We need the body of a three-jaw lathe chuck, 500 a year, for 6000 rpm in coolant. Depths run from its front face.

Three jaws, 120° apart, slide 3.5 mm radially. Each is 38 mm wide to depth 12, 50 mm from 12 to 24 and 28 mm to 32. Below that hangs a hook to depth 54, 14 mm wide outside the drive ring; open, its foot flares out to radius 61 at depth 32.3 and 63 at depth 32. Tilting loads each jaw's 50 mm part with about 33 kN at either end. The jaws enter from the rear and must stay in if their drive breaks.

The drive is a 100 mm ring that slides between depths 20 and 69. Its flutes clear three M10 mounting screws on 104.8 mm, midway between jaws, fitted from the front. The lathe's 140 mm spigot seats at depth 75 and is 6 mm long. A 78 mm cover seats at depth 4, with three M5 screws on 66 mm, also midway between jaws; its 57 mm tube runs back through the body.

The jaws and the drive ring slide on this piece under load, so it needs hard faces on a tough core: 16MnCr5, forged, turned and milled, then carburised and ground. Forging saves much of the metal that a solid blank would lose from the 100 mm bore.

At 169 mm diameter the wall outside that bore is 34.5 mm. The mounting holes reach in to radius 46.9 and so open into it, which the ring's flutes allow.

Each guideway is a cross. Its 38 mm walls guide the jaw; the wider grooves have 0.5 mm of side room, so only one pair of faces locates it. Twelve millimetres of metal in front of the grooves takes the tilting load, and the front corners are drilled to a 2 mm radius because that load bends them open.

The hook runs in a 20 mm wide pocket that ends at radius 65. That end catches the hook's foot if the drive breaks. The rear recess keeps a 4 mm centring band between its chamfer and its run-out.

The part in FreeCAD (millimetres):

```python
"""Body."""

import FreeCAD as App
import Part
from FreeCAD import Vector

JAWS = 3
SECTOR = 180 / JAWS  # from a jaw to the middle between two jaws
JAW_STROKE = 3.5
GAP = 0.3  # between faces that must not touch
EDGE = 0.5  # lead-in chamfers
RELIEF_W, RELIEF_DEEP = 3, 0.3  # wheel run-outs at ground shoulders
BODY_D, BODY_L = 169, 81
RIM_CHAMFER, REAR_CHAMFER = 1.5, 1
RECESS_D, RECESS_DEEP = 140, 6  # DIN 6353 centring recess, 140 H6
RECESS_Z = RECESS_DEEP - BODY_L
RECESS_CHAMFER, RECESS_RELIEF = 0.8, 1.2  # leave a centring band of 4
RIM_GROOVE_W, RIM_GROOVE_DEEP = 1, 0.5
FACE_RINGS, FACE_RING_DEEP = (90, 110), 0.45
BOLT_CIRCLE, BOLT_HOLE = 104.8, 11  # three M10 screws, DIN 6353
BOLT_HEAD_D, BOLT_HEAD_DEEP, BOLT_CHAMFER = 17.5, 12, 0.8
CAVITY_D, CAVITY_Z = 100, -20  # the mounting holes open into it
INNER_D, INNER_Z = 74, -11.5  # room for the ribs while a jaw is fed in
FRONT_BORE = 58
GREASE_GROOVE_Z = -42  # always under the drive ring; it takes up the grease that the hooks shed into their pockets
GUIDE_W = 38
RIB_W, RIB_FRONT, RIB_REAR = 50, -12, -24  # grooves with square rear corners, as the disc cutter leaves them
GROOVE_ROOT_D, GROOVE_ROOT_DEEP = 4, 1.5  # the grooves' loaded front corners are drilled round, a little into the wall
HEEL_W, HEEL_Z = 28, -32
SIDE_GAP = 0.5  # beside ribs and heel, which guide nothing sideways
POCKET_W, POCKET_END = 20, 65  # its edges back the drive ring on both sides of the hook, and its end catches the hook's foot
INDEX_X = 62  # the jaw's index mark, open
TICKS = [INDEX_X - k * JAW_STROKE / 2 for k in range(3)]
TICK_FROM, TICK_TO, TICK_DEEP = 22.5, 26.5, 0.15
COVER_D = 78
COVER_SEAT = -4
COVER_EDGE = 0.3
COVER_CIRCLE = 66
ROOT_SINK = 0.1  # of a round root, under the ground face that runs out in it
HOOK_Z = -54
SCREW = 5
GROOVE_ROOT = (RIB_W / 2 + SIDE_GAP + GROOVE_ROOT_DEEP - GROOVE_ROOT_D / 2, RIB_FRONT + ROOT_SINK - GROOVE_ROOT_D / 2)
Z_AXIS = Vector(0, 0, 1)


def both_sides(half):
    """A closed outline from its right half."""
    return half + [(-y, z) for y, z in reversed(half)]


def polygon_face(points):
    """A flat face from its corners."""
    return Part.Face(Part.makePolygon(points + [points[0]]))


def turned(profile):
    """A solid of revolution about Z from (radius, z) points."""
    return polygon_face([Vector(r, 0, z) for r, z in profile]).revolve(Vector(0, 0, 0), Z_AXIS, 360)


def polar(shape, start=0):
    """Copies of a shape round Z, one for each jaw."""
    return [shape.rotated(Vector(0, 0, 0), Z_AXIS, start + k * 360 / JAWS) for k in range(JAWS)]


rim, recess, cavity = BODY_D / 2, RECESS_D / 2, CAVITY_D / 2

guide = polygon_face([Vector(0, y, z) for y, z in both_sides([
    (GUIDE_W / 2 + EDGE, 0), (GUIDE_W / 2, -EDGE), (GUIDE_W / 2, RIB_FRONT),
    (RIB_W / 2 + SIDE_GAP, RIB_FRONT), (RIB_W / 2 + SIDE_GAP, RIB_REAR),
    (HEEL_W / 2 + SIDE_GAP, RIB_REAR), (HEEL_W / 2 + SIDE_GAP, HEEL_Z - GAP)])]).extrude(Vector(rim + 1, 0, 0))
roots = [Part.makeCylinder(GROOVE_ROOT_D / 2, rim + 1, Vector(rim + 1, y, z), Vector(-1, 0, 0))
         for y, z in both_sides([GROOVE_ROOT])]
# Pocket for the hook
pocket_r, pocket_z = POCKET_W / 2, HOOK_Z - 1
pocket_x = POCKET_END - pocket_r
pocket_sides = Part.makePolygon([
    Vector(pocket_x, pocket_r, pocket_z), Vector(0, pocket_r, pocket_z),
    Vector(0, -pocket_r, pocket_z), Vector(pocket_x, -pocket_r, pocket_z)])
pocket_end = Part.Arc(
    Vector(pocket_x, -pocket_r, pocket_z), Vector(POCKET_END, 0, pocket_z),
    Vector(pocket_x, pocket_r, pocket_z)).toShape()
pocket = Part.Face(Part.Wire(pocket_sides.Edges + [pocket_end])).extrude(Vector(0, 0, HEEL_Z - pocket_z))
guideway = guide.multiFuse(roots + [pocket]).removeSplitter()

tick_bar = polygon_face([
    Vector(-TICK_DEEP, TICK_FROM, 0), Vector(0, TICK_FROM, -TICK_DEEP),
    Vector(TICK_DEEP, TICK_FROM, 0)]).extrude(Vector(0, TICK_TO - TICK_FROM, 0))
tick_end = Part.makeCone(0, TICK_DEEP, TICK_DEEP, Vector(0, TICK_TO, -TICK_DEEP), Z_AXIS, 180)
tick_start = tick_end.rotated(Vector(0, (TICK_FROM + TICK_TO) / 2, 0), Z_AXIS, 180)
tick = tick_bar.multiFuse([tick_end, tick_start]).removeSplitter()

# Rings on the face, for setting the top jaws alike
rings = []
for d in FACE_RINGS:
    rings += [(d / 2 - FACE_RING_DEEP, 0), (d / 2, -FACE_RING_DEEP), (d / 2 + FACE_RING_DEEP, 0)]
body = turned([(COVER_D / 2 + COVER_EDGE, 0)] + rings + [
    (rim - RIM_CHAMFER, 0), (rim, -RIM_CHAMFER),
    # Groove round the rear of the rim
    (rim, RECESS_Z + RIM_GROOVE_W), (rim - RIM_GROOVE_DEEP, RECESS_Z + RIM_GROOVE_W),
    (rim - RIM_GROOVE_DEEP, RECESS_Z), (rim, RECESS_Z),
    (rim, REAR_CHAMFER - BODY_L), (rim - REAR_CHAMFER, -BODY_L),
    (recess + RECESS_CHAMFER, -BODY_L), (recess, RECESS_CHAMFER - BODY_L),
    # Run-out of the recess
    (recess, RECESS_Z - RECESS_RELIEF), (recess + RELIEF_DEEP, RECESS_Z - RECESS_RELIEF),
    (recess + RELIEF_DEEP, RECESS_Z),
    (INNER_D / 2, RECESS_Z), (INNER_D / 2, INNER_Z), (FRONT_BORE / 2, INNER_Z),
    (FRONT_BORE / 2, COVER_SEAT), (COVER_D / 2, COVER_SEAT), (COVER_D / 2, -COVER_EDGE)])

# Cavity with its run-out and grease groove, turned so that its seam falls in a mounting hole
cavity_room = turned([
    (0, CAVITY_Z), (cavity + RELIEF_DEEP, CAVITY_Z),
    (cavity + RELIEF_DEEP, CAVITY_Z - RELIEF_W), (cavity, CAVITY_Z - RELIEF_W),
    (cavity, GREASE_GROOVE_Z + RELIEF_W / 2), (cavity + RELIEF_DEEP, GREASE_GROOVE_Z + RELIEF_W / 2),
    (cavity + RELIEF_DEEP, GREASE_GROOVE_Z - RELIEF_W / 2), (cavity, GREASE_GROOVE_Z - RELIEF_W / 2),
    (cavity, RECESS_Z + EDGE), (cavity + EDGE, RECESS_Z), (0, RECESS_Z)])
body = body.cut(cavity_room.rotated(Vector(0, 0, 0), Z_AXIS, SECTOR))

body = body.cut(polar(guideway))
for x in TICKS:
    body = body.cut(polar(tick.translated(Vector(x, 0, 0))))

bolt = turned([
    (0, 0), (BOLT_HEAD_D / 2 + BOLT_CHAMFER, 0), (BOLT_HEAD_D / 2, -BOLT_CHAMFER),
    (BOLT_HEAD_D / 2, -BOLT_HEAD_DEEP), (BOLT_HOLE / 2 + BOLT_CHAMFER, -BOLT_HEAD_DEEP),
    (BOLT_HOLE / 2, -BOLT_HEAD_DEEP - BOLT_CHAMFER), (BOLT_HOLE / 2, -BODY_L), (0, -BODY_L)])
body = body.cut(polar(bolt.translated(Vector(BOLT_CIRCLE / 2, 0, 0)), SECTOR))

screw_hole = Part.makeCylinder(SCREW / 2, -CAVITY_Z, Vector(COVER_CIRCLE / 2, 0, CAVITY_Z))
body = body.cut(polar(screw_hole, SECTOR))

result = body.removeSplitter()
Part.show(result)
```
